Status lights inside a clear-hulled underwater vehicle have to face outward and upward, so that students see them from the poolside. Each is a self-adhesive strip, 10 mm wide and 33.2 mm long, with LEDs 2 mm high. Its back should lie 32 mm from the hull's axis, square to a radius 33 degrees above the horizontal. The part stands on a 2 mm tray whose top is level with the axis, over two holes for 2.9 x 9.5 mm screws from below, 25.5 mm out and 20 mm apart. Wiring fills the space inboard of 19 mm, and the tube's bore can be as small as 35.35 mm in radius. It is dry inside and the strip weighs a gram; two to a vehicle make 200 a year.

The strip needs a sloping face at a set place and two screw holes, and carries no load worth reckoning. A solid wedge in printed nylon gives that in one piece, with no bending or tool.

The face is 10 mm wide and tilted to look out at 33 degrees, its middle 32 mm from the axis. The LEDs' outer corners then reach hypot(34, 2.5) = 34.1 mm, still 1.3 mm inside the smallest bore.

The foot runs from 20 to 31 mm out, clear of the wiring. Two 2.3 mm pilot holes, 9 mm deep, take the 7.5 mm of screw that passes the tray.

The section is constant over the strip's 33.2 mm and the holes lie evenly about the middle, so one shape serves both sides, turned round.

The model, in build123d:

```python
"""Light bracket. Holds a strip square to the tube's radius."""

from math import cos, radians, sin
from build123d import *

SHELF_T = 9
TAPPING_PILOT = 2.3
LIGHT_ANGLE = 33
LIGHT_R = 32
LIGHT_LEDS = 4
LED_PITCH = 8.3
LIGHT_W = 10
LIGHT_FOOT, LIGHT_SCREW_X, LIGHT_SCREWS = (20, 31), 25.5, 20
BOTTOM = (Align.CENTER, Align.CENTER, Align.MIN)

c, s, half = cos(radians(LIGHT_ANGLE)), sin(radians(LIGHT_ANGLE)), LIGHT_W / 2
low, high = (LIGHT_R * c + half * s, LIGHT_R * s - half * c), (LIGHT_R * c - half * s, LIGHT_R * s + half * c)
with BuildPart() as piece:
    with BuildSketch(Plane.XZ):
        Polygon((LIGHT_FOOT[0], 0), (LIGHT_FOOT[1], 0), low, high, (high[0] - 2 * c, high[1] - 2 * s), (LIGHT_FOOT[0] + 2, high[1] / 2), align=None)
    extrude(amount=LIGHT_LEDS * LED_PITCH / 2, both=True)
    with Locations(*[(LIGHT_SCREW_X, side * LIGHT_SCREWS / 2) for side in (-1, 1)]):
        Cylinder(TAPPING_PILOT / 2, SHELF_T, align=BOTTOM, mode=Mode.SUBTRACT)

result = piece.part
```
